A robot lifts jute sacks of up to 1,000 N with pins that are pushed into the cloth. There are 24 per gripper, 14,400 a year.

Datum is the flat face of the cylinder's yoke that pushes the pin. Against it lies a 12 mm thick holder with a 6.2 mm hole, counterbored to 9.5 mm, 3 mm deep, on the yoke's side. With the cylinder out, a guide with a 6.3 mm hole follows from 12 to 46 mm. The pin must then stand 58 mm out of the guide. With the cylinder back, 60 mm, its point must be inside.

Pins point 27° below the horizontal. Count on half of them bearing the sack at 1.5 g, at their points. They should part the threads and not cut them, and must not rust on food sacks.

Each loaded pin bears 1,500 / 12 = 125 N, of which 111 N acts across it. At the guide's mouth a 6 mm pin sees 111 x 58 / 21.2 = 305 MPa. Hardened to 50 HRC, stainless 420 bears about four times that, and it doesn't rust on food sacks.

With 14,400 a year, the pin is headed cold from annealed wire. The 9 mm head, 3 mm thick, fills the holder's counterbore, so the yoke pushes it and the holder pulls it back without a thread or a pin. Pointing, hardening and barrel polishing follow.

The length is 46 + 58 = 104 mm. Drawn back 60 mm, the point lies 2 mm inside the guide. It tapers over 15 mm to a 1 mm flat, slim enough to find its way between the threads, yet blunt enough not to cut them.

CAD program (CadQuery, mm):

```python
"""Tine."""

import cadquery as cq

TINE_D = 6
TINE_L = 104
TINE_POINT = 15
TINE_HEAD = 9
TINE_HEAD_T = 3

result = (
    cq.Workplane("XZ")
    .moveTo(0, 0)
    .lineTo(TINE_HEAD / 2, 0)
    .lineTo(TINE_HEAD / 2, TINE_HEAD_T)
    .lineTo(TINE_D / 2, TINE_HEAD_T)
    .lineTo(TINE_D / 2, TINE_L - TINE_POINT)
    .lineTo(1 / 2, TINE_L)
    .lineTo(0, TINE_L)
    .close()
    .revolve(360, (0, 0, 0), (0, 1, 0))
)
```
